- The fitter connects the house's gas hose to this part at the back of a cooker. Distances are from the inside face of the rear wall, positive outwards.
- Hose: G1/2 male thread (ISO 228, 20.955 mm), sealed by a flat gasket on the end face. At least 10 mm of thread must stay free.
- Rear wall: 0.8 mm sheet with a 21.5 mm hole. A G1/2 backnut 10 mm thick clamps it from outside.
- A 3 mm plate inside the wall has a hexagonal hole, 24.4 across flats, and must take the torque of the fitter's spanner.
- Gas rail: steel tube, 16 mm outside and 14 inside, arriving square to the wall and ending at -4. The joint is permanent and gas-tight at 20 mbar.
- 60,000 a year.

The plate's hexagonal hole suggests the stock: 24 mm hexagon bar in free-cutting steel, sawn and turned from both ends. The hexagon stays as it is for 12 mm inside the wall and passes the spanner's torque to the plate, which has 0.4 mm of play, so the gas rail can twist by no more than about 2 degrees.

Outside, the thread runs to 23 mm. Wall and backnut use 10.8, which leaves 12.2 free, the last 1.5 of it chamfered. A relief 3 mm long and 18 mm across lets the threading tool run out and the backnut draw right up to the wall.

The end face is turned flat. Between the 12 mm bore and the thread's root it offers the gasket a ring 3 mm wide.

At the inner end a socket 16.15 mm across and 8 deep takes the tube with 0.15 mm of play, a gap that hard solder fills by itself. The part is zinc plated after soldering.

The model, in OpenSCAD:

```openscad
// Inlet nipple.

$fn = 96;

MANIFOLD_D = 16;
INLET_D = 20.955;
INLET_L = 23;
INLET_ROOT = 18;
INLET_RELIEF = 3;
INLET_AF = 24;
INLET_HEX = 12;
INLET_BORE = 12;
INLET_SOCKET = 8;
BRAZE_GAP = 0.15;

eps = 0.01;

r = INLET_D / 2;
root = INLET_ROOT / 2;

module nipple() {
    difference() {
        union() {
            translate([0, 0, -INLET_HEX])
                cylinder(d = INLET_AF / cos(30), h = INLET_HEX, $fn = 6);
            rotate_extrude()
                polygon([
                    [0, -eps],
                    [root, -eps],
                    [root, INLET_RELIEF],
                    [r, INLET_RELIEF],
                    [r, INLET_L - r + root],
                    [root, INLET_L],
                    [0, INLET_L]
                ]);
        }
        translate([0, 0, -INLET_HEX - eps]) {
            cylinder(d = INLET_BORE, h = INLET_HEX + INLET_L + 2 * eps);
            cylinder(d = MANIFOLD_D + BRAZE_GAP, h = INLET_SOCKET + eps);
        }
    }
}

nipple();
```
